- Top of a turntable on a low lifting vehicle; a load frame stands on it.
- Datum: the turntable's axis and this part's upper face.
- Below: a gear ring, 134 mm inside and 250 outside, with six M8 threads on a 220 mm circle.
- Above: the frame's two feet, 20 mm wide and 26 long outward, at 172 mm to opposite sides. On every second vehicle they are rollers, 35 mm across and 19 wide, which roll up to 30 mm each way. Under each foot or roller a hard strip, 72 × 26 × 2 mm, is glued to this part. The whole 2,940 N may come on one foot or roller.
- Four locating cones, 24 mm across, stand at 80 mm each way from the axis. An M8 screw from below holds each; a stop puts some 450 N of side force on them.
- A code reader looks up through the middle, past a glued window 100 mm across.
- A rubber mat covers the top, so nothing may stand proud.
- Room: it turns inside a 388 mm hole in the cover.
- 200 a year.

The feet stand 47 mm outside the gear ring, so the plate has to cantilever. With the full load on one foot, the moment is 2,940 × 47 = 138 N·m. Over the 114 mm that a foot's load spreads to, 10 mm of S235 sees 73 MPa. A roller touches along a line, so its load spreads to only 94 mm, which makes 88 MPa. Both are comfortable, so I need no ribs and can laser a plain disc.

It is 380 mm across, which leaves 4 mm to the cover all round and carries the feet fully. An 84 mm hole gives the reader its view, and its edge holds the 100 mm window.

The six ring screws are countersunk from above, to lie flush with the plate, and the four cone screws from below. Each cone also stands in a milled seat, 24.15 mm wide and 3 deep. The seat takes the side force, so the M8 screw only has to pull. Powder coating protects the plate, but the four seats are masked first: a coat of 0.06 to 0.1 mm would narrow them by 0.12 to 0.2, and the cones have only 0.15 of play. The seats stay bare steel, so each gets a smear of grease on its wall before its cone goes in.

The hard strips are glued onto the upper face, in openings of the mat. They are 2 mm thick and the mat is 3, so they lie 1 mm below its top and need no recesses.

The part in build123d (millimetres):

```python
"""Load plate. Its underside is at z = 0; the brief's datum, the upper face, is at z = 10."""

import math
from build123d import *

TABLE_D = 380
TABLE_T = 10
TABLE_PCD = 220
CONE_AT = 80
CONE_D = 24
CONE_SUNK, CONE_PLAY = 3, 0.15  # each stands in a seat of the load plate, which takes its shear
PANE_HOLE = 84
UP = (Align.CENTER, Align.CENTER, Align.MIN)
DOWN = (Align.CENTER, Align.CENTER, Align.MAX)
CLEAR = {3: 3.4, 4: 4.5, 5: 5.5, 6: 6.6, 8: 9, 12: 13.5}  # clearance holes
SUNK = {5: 11.2, 6: 13.44, 8: 17.92}  # ISO 10642 heads


def polar(radius, angle):
    return radius * math.cos(math.radians(angle)), radius * math.sin(math.radians(angle))


def ring(diameter, count, start=0, about=(0, 0)):
    """The places on a bolt circle."""
    return [(about[0] + x, about[1] + y) for x, y in (polar(diameter / 2, start + 360 * k / count) for k in range(count))]


def corners(x, y, about=(0, 0)):
    return [(about[0] + a * x, about[1] + b * y) for a, b in ((1, 1), (-1, 1), (-1, -1), (1, -1))]


def holes(places, diameter, top=0, depth=None):
    """Holes along z: through, or blind from the face at z = top."""
    with Locations(*[(x, y, top) for x, y in places]):
        if depth:
            Cylinder(diameter / 2, abs(depth), align=DOWN if depth > 0 else UP, mode=Mode.SUBTRACT)
        else:
            Hole(diameter / 2)


def sunk_holes(places, size, face, way=1):
    """Countersunk clearance holes in the face at z = face, which looks along way."""
    with Locations(*[Location((x, y, face), (0 if way > 0 else 180, 0, 0)) for x, y in places]):
        CounterSinkHole(CLEAR[size] / 2, SUNK[size] / 2, counter_sink_angle=90)


CONES = corners(CONE_AT, CONE_AT)

with BuildPart() as plate:
    Cylinder(TABLE_D / 2, TABLE_T, align=UP)
    sunk_holes(ring(TABLE_PCD, 6, 30), 8, TABLE_T)
    sunk_holes(CONES, 8, 0, -1)
    holes(CONES, CONE_D + CONE_PLAY, TABLE_T, CONE_SUNK)  # mask these seats before powder coating
    Hole(PANE_HOLE / 2)

result = plate.part
```
